Rear bearing plate of a pressure gauge's geared movement.
- Datum: pinion axis; x points to the sector's arbor, angles counterclockwise from x, seen from the front.
- Shafts: 1.96 mm pivots on the pinion axis and at x = 33.2, the spacing that sets the gear mesh. The pinion's 3 mm shoulder sits 0.6 mm further back than the arbor's.
- Pillars to the front plate: 2.5 mm tenons at x = -11 and 13.
- Carrier behind: a 6.1 mm hole on the pinion axis, and 6.5 mm holes at x = -11 and 13 for the pillars' rivet heads, 3.6 mm wide and 0.6 mm high. M3 screws with 7 mm washers at radius 16, at 85° and 265°.
- A 4 mm dial post passes through at radius 10.5, 120°.
- To set linearity, the movement turns 4° either way on the carrier, and the pinion must stay on the dial's centre.
- Load: 300 N backwards on the pinion's shoulder when the pointer is first pressed on.
- Stocked sheet includes 0.91, 1.21 and 3.04 mm.
- 10,000 a year.

The plate has to turn about the pinion without moving it, so its pivot point and the pinion's bearing share one axis. A 6 mm peg is half sheared 0.6 mm out of the back and turns in the carrier's hole. The hollow it leaves in front takes the pinion's deeper shoulder.

It is blanked from 1.21 mm 304. Round the peg 0.61 mm of metal still joins, so pressing the pointer on shears it at 300/(3.14 x 6 x 0.61) = 26 MPa.

Three curved slots allow the 4° each way: two of 3.2 mm for the screws and one of 4.6 mm for the dial post. The 41 mm disc reaches 1 mm past the washers. A 9 mm arm carries the arbor's bearing, with a 4 mm radius where it joins the disc.

Both 2 mm bearings are drilled and reamed in one jig, not pierced, because their spacing sets the mesh. They give the pivots 0.04 mm of play. The pillars are riveted in 2.6 mm holes.

The model, in CadQuery:

```python
"""Back plate."""

import math
import cadquery as cq

PLATE_T = 1.21
POSTS = [(0, 10.5), (-13, -25), (13, -25)]
MODULE = 0.3
PINION_TEETH = 17
WHEEL_TEETH = 204
MESH_ROOM = 0.05  # the gears stand this much further apart, so they never bind; the hairspring takes up the play
SLANT = -30
PIVOT_D = 2
STUD_D = 4
RIVET_HOLE = 2.6
PILLARS = (-11, 13)
BACK_D = 41
ARM_W = 9
MOUNT_R = 16
MOUNT_AT = 85
TRIM = 4
PEG_D, PEG_H = 6, 0.6  # half-sheared peg that centres the movement in the carrier
M3_CLEAR = 3.2
CENTRES = MODULE * (WHEEL_TEETH + PINION_TEETH) / 2 + MESH_ROOM


def polar(r, angle):
    a = math.radians(angle)
    return r * math.cos(a), r * math.sin(a)


def arc_slot(r, angle, width):
    """Slot along an arc about the origin, TRIM degrees to each side of angle."""
    start, end = angle - TRIM, angle + TRIM
    inner, outer = r - width / 2, r + width / 2
    (sx, sy), (ex, ey) = polar(r, start), polar(r, end)
    (sdx, sdy), (edx, edy) = polar(width / 2, start - 90), polar(width / 2, end + 90)
    return (
        cq.Workplane("XY")
        .moveTo(*polar(outer, start))
        .threePointArc(polar(outer, angle), polar(outer, end))
        .threePointArc((ex + edx, ey + edy), polar(inner, end))
        .threePointArc(polar(inner, angle), polar(inner, start))
        .threePointArc((sx + sdx, sy + sdy), polar(outer, start))
        .close()
        .extrude(PLATE_T)
    )


slots = [(MOUNT_R, MOUNT_AT, M3_CLEAR), (MOUNT_R, MOUNT_AT + 180, M3_CLEAR), (POSTS[0][1], 90 - SLANT, STUD_D + 0.6)]

arm = cq.Workplane("XY").center(CENTRES / 2, 0).slot2D(CENTRES + ARM_W, ARM_W).extrude(PLATE_T)
corner_x = math.sqrt((BACK_D / 2) ** 2 - (ARM_W / 2) ** 2)  # where the arm leaves the disc
plate = (
    cq.Workplane("XY")
    .circle(BACK_D / 2)
    .extrude(PLATE_T)
    .union(arm)
    .edges("|Z")
    .edges(cq.selectors.BoxSelector((corner_x - 0.2, -ARM_W, -1), (corner_x + 0.2, ARM_W, PLATE_T + 1)))
    .fillet(4)
)
for r, angle, width in slots:  # the movement turns in these to suit the tube's tip
    plate = plate.cut(arc_slot(r, angle, width))

plate = plate.union(cq.Workplane("XY").circle(PEG_D / 2).extrude(-PEG_H))
plate = plate.cut(cq.Workplane("XY", origin=(0, 0, PLATE_T)).circle(PEG_D / 2).extrude(-PEG_H))
for x, d in (0, PIVOT_D), (CENTRES, PIVOT_D), *[(x, RIVET_HOLE) for x in PILLARS]:
    plate = plate.cut(
        cq.Workplane("XY", origin=(x, 0, -PEG_H - 1)).circle(d / 2).extrude(PLATE_T + PEG_H + 2)
    )

result = plate
```
